- Job: a crane lifts a whole tool magazine, up to 115 kg, by an M12 eye bolt on its axis. This part passes the pull to the column.
- Datum: the column's top face, flat out to 48 across.
- Column: M30 x 1.5 thread through 20 mm of metal, open to a cast hollow below. Chips and water must not get into that hollow.
- A disc with a 50 mm bore is lowered over the part after it is fitted.
- A cover plate, 3 thick with a 14 mm eye, lies 27 above the datum; the eye bolt goes through it.
- It is tightened from above before the disc goes on.
- 200 a year.

The load is 115 x 9.81 = 1.13 kN, little for an M30 thread, so access and reach set the shape. It is round with threads at both ends, which makes it a turned part; C45 bar is ample.

The outside thread is 18 long with its relief, so it stays within the column's 20. Above it a head 38 across seats on the column's face and closes the hole, and still passes the disc's 50 mm bore.

The head is 26.5 high and ends 0.5 under the cover plate. The plate therefore lies on its own seat, and the eye bolt finds its thread at once. The M12 thread is 24 deep. Its drilled hole stops inside the part, so no water passes through to the hollow.

Two flats, 32 apart and 10 high, take a spanner at the top.

The model, in OpenSCAD:

```openscad
// Lifting boss. Closes the column's core hole, and takes an M12 eye bolt through the cap.

$fn = 96;

FINE = 1.5;  // pitch of the large fine threads
FINE_DEPTH = 1;  // depth of the large fine threads
EDGE = 0.5;  // chamfer of a turned rim
BOSS_D = 38;
BOSS_FLATS = 32;
BOSS_FLATS_H = 10;
BOSS_THREAD = 30;
BOSS_THREAD_L = 18;
EYE_THREAD = 12;
EYE_PITCH = 1.75;
EYE_THREAD_L = 24;
RING_H = 27;
BOSS_H = RING_H - 0.5;
eps = 0.01;

module bore(d, depth) {
    translate([0, 0, -depth])
        cylinder(d = d, h = depth + eps);
}

// A blind hole that ends in the drill's point.
module drill(d, depth) {
    rotate_extrude()
        polygon([
            [0, eps],
            [0, -depth - d / 2 / tan(59)],
            [d / 2, -depth],
            [d / 2, eps]
        ]);
}

module tap(d, depth, pitch) {
    bore(d, depth);
    drill(round((d - pitch + 0.01) * 10) / 10, depth + 3 * pitch);
}

module spanner_flats(across, depth) {
    for (x = [-across, across])
        translate([x - across / 2, -across / 2, -depth])
            cube([across, across, depth + eps]);
}

// Outline of an outside thread from its shoulder down to the axis: relief, run-in, crest and chamfer.
function threaded_end(d, pitch, depth, shoulder, tip) =
    let (root = d / 2 - depth, relief = shoulder - max(1.5 * pitch, 2))
    [
        [root, shoulder],
        [root, relief],
        [d / 2, relief - depth],
        [d / 2, tip + depth],
        [root, tip],
        [0, tip]
    ];

difference() {
    rotate_extrude()
        polygon(concat(
            [
                [0, BOSS_H],
                [BOSS_D / 2 - EDGE, BOSS_H],
                [BOSS_D / 2, BOSS_H - EDGE],
                [BOSS_D / 2, EDGE],
                [BOSS_D / 2 - EDGE, 0]
            ],
            threaded_end(BOSS_THREAD, FINE, FINE_DEPTH, 0, -BOSS_THREAD_L)
        ));
    translate([0, 0, BOSS_H]) {
        tap(EYE_THREAD, EYE_THREAD_L, EYE_PITCH);
        spanner_flats(BOSS_FLATS, BOSS_FLATS_H);
    }
}
```
